Each corner of an AGV's body shows a light signal that people must see from the side and from the end. The light comes from a flexible LED strip, 10 mm high and 2 W. Design the diffuser that fills the slot in front of it.

- Cover: 4 mm thick, with an upright corner of 70 mm outside radius that turns through 82 degrees.
- Slot: 11 mm high with round ends. From the ends of the curve it runs on straight for 36 mm along the flank and 46 mm along the end. The wall slants by 8 degrees there, but the slot is cut square to the AGV, so this leg measures 46.1 mm at the cover's inner face and 46.7 mm at its outer face.
- Left and right corners mirror each other.
- The LED strip is stuck to the diffuser's back and must stand clear of the cover's inner face.
- Single lamps shouldn't show as dots.
- Four per machine, 800 a year.

Opal acrylic spreads the light of the single lamps, but with the LED strip stuck to its back the light has only the sheet's 5 mm to spread in. The lamps must therefore be no more than about 5 mm apart, which is 200 per metre. A common strip with 60 per metre has them 16.7 mm apart, and they would show as dots. The LED strip must be ordered with that close spacing. A strip is cut by laser from 5 mm sheet and bent hot over a form to a 70.5 mm outer radius, so no mould is needed.

Being 1 mm thicker than the cover, it stands 0.5 mm proud outside and 0.5 mm inside. The outer step makes the light visible along the wall, and the inner one keeps the LED strip off the cover.

The strip is 10.6 mm high, and its legs are 0.3 mm shorter than 36 and 46 mm. This leaves a thin gap in the slot for adhesive: 0.2 mm above and below, and 0.3 mm at the tip on the flank. At the tip on the AGV's end the gap widens from 0.4 mm at the cover's inner face to 1 mm at its outer face, and the adhesive must fill that too. The two straight legs differ in length, but top and bottom are alike. Turned over, the same piece fits the opposite corner, so one form serves all four.

The model, in FreeCAD:

```python
"""Light lens."""

import FreeCAD as App
import Part
from FreeCAD import Vector

CORNER_R = 70
SWEEP = 8
SHELL = 4
LIGHT_H, LIGHT_LEGS = 11, (36, 46)  # straight lengths on the flank and on the end


def section(points):
    """Half the section of a turned piece, from (radius, z) corners."""
    corners = [Vector(r, 0, z) for r, z in points]
    return Part.Face(Part.makePolygon(corners + corners[:1]))


outside = CORNER_R + 0.5
thickness = SHELL + 1
height = LIGHT_H - 0.4
short = 0.3

part = section([(outside - thickness, -height / 2), (outside, -height / 2), (outside, height / 2), (outside - thickness, height / 2)]).revolve(Vector(0, 0, 0), Vector(0, 0, -1), 90 - SWEEP)

legs = []
for angle, leg, way in ((90, LIGHT_LEGS[0], 1), (SWEEP, LIGHT_LEGS[1], -1)):
    tip = way * (leg - short)
    straight = way * (leg - short - height / 2)
    a = Vector(0, -height / 2, outside)
    b = Vector(straight, -height / 2, outside)
    c = Vector(straight, height / 2, outside)
    d = Vector(0, height / 2, outside)
    profile = Part.Wire([
        Part.LineSegment(a, b).toShape(),
        Part.Arc(b, Vector(tip, 0, outside), c).toShape(),
        Part.LineSegment(c, d).toShape(),
        Part.LineSegment(d, a).toShape(),
    ])
    bar = Part.Face(profile).extrude(Vector(0, 0, -thickness))
    turn = App.Rotation(Vector(0, 0, 1), angle) * App.Rotation(Vector(1, 0, 0), 90)
    bar.Placement = App.Placement(Vector(0, 0, 0), turn)
    legs.append(bar)

result = part.multiFuse(legs).removeSplitter()
Part.show(result)
```
